Inside a robot's elbow, a motor pinion turns a hollow drive tube through this gear. We build 150 arms a year, with one gear in each.

Measure along the tube from the housing's rear wall, which is at 0. The gear's seat is 42.06 mm across and its shoulder, 44 mm across, is at 19. The tube's bore is 32 mm and carries cables, so nothing may pass through its wall. The pinion has 30 teeth of module 1.5, 20°, is 14 mm wide and hardened, and covers 6 to 20. Its axis is 58.5 mm from the tube's. The greased room round the tube has a radius of 50 and ends at 30.

Torque at the tube is 3 N m in steady work and 8 N m at peak, both ways, at up to 1,850 rpm. It should never need changing.

With 58.5 mm between the axes and a 30-tooth pinion, the gear has 48 teeth of module 1.5. It is 75 mm over the tips, 12.5 mm clear of the room's wall. A width of 12 mm, from 7 to 19, lies wholly within the pinion's.

Keys and screws would cut into a tube wall of only 5 mm, so the gear is a plain ring, pressed on to the shoulder. The bore is 42 mm, 0.06 mm smaller than the seat. That gives about 50 MPa of pressure, which holds 0.12 × 50 × π × 42 × 11 × 21 = 180 N m, far above the 8 N m peak. Between bore and tooth roots are 13 mm of steel to carry it.

The steel is 16MnCr5, turned, hobbed and case-hardened for wear. The bore is ground last, because the press fit depends on it.

The model, in CadQuery:

```python
"""Roll gear. z = 0 is its rear face, 7 mm from the housing's rear wall; +z points to the tube's shoulder."""

import math
import cadquery as cq

LEAD = 0.5

MODULE, TEETH, WIDTH = 1.5, 48, 12
BACKLASH = 0.1

pitch_r = MODULE * TEETH / 2
tip_r = pitch_r + MODULE

ROLL_SEAT_D = 42


def flank():
    """Radius and half angle of a 20 degree involute tooth, from root to tip."""
    base, root = pitch_r * math.cos(math.radians(20)), pitch_r - 1.25 * MODULE

    def involute(radius):
        a = math.acos(min(base / radius, 1))
        return math.tan(a) - a

    def half(radius):
        return (math.pi * MODULE / 2 - BACKLASH) / (2 * pitch_r) + involute(pitch_r) - involute(radius)

    start = max(base, root)
    return [(q, half(q)) for q in (root, (start + tip_r) / 2 - 0.1 * MODULE, tip_r)]


def gear_outline():
    """A spur gear's outline, with a tooth on +x."""
    def polar(r, a):
        return (r * math.cos(a), r * math.sin(a))

    step, curve = math.tau / TEETH, flank()
    outline = cq.Workplane("XY")
    for k in range(TEETH):
        up = [polar(r, k * step - a) for r, a in curve]
        down = [polar(r, k * step + a) for r, a in curve[::-1]]
        outline = outline.lineTo(*up[0]) if k else outline.moveTo(*up[0])
        outline = outline.threePointArc(up[1], up[2]).lineTo(*down[0]).threePointArc(down[1], down[2])
    return outline.close()


# Half section of the blank; its lead chamfers run on past the tooth tips
bore_r = ROLL_SEAT_D / 2
ROLL_GEAR_BLANK = [
    (bore_r + LEAD, 0),
    (tip_r - LEAD, 0),
    (tip_r + LEAD, 2 * LEAD),
    (tip_r + LEAD, WIDTH - 2 * LEAD),
    (tip_r - LEAD, WIDTH),
    (bore_r + LEAD, WIDTH),
    (bore_r, WIDTH - LEAD),
    (bore_r, LEAD),
]

blank = cq.Workplane("XZ").polyline(ROLL_GEAR_BLANK).close().revolve(360, (0, 0), (0, 1))

result = gear_outline().extrude(WIDTH).intersect(blank)
```
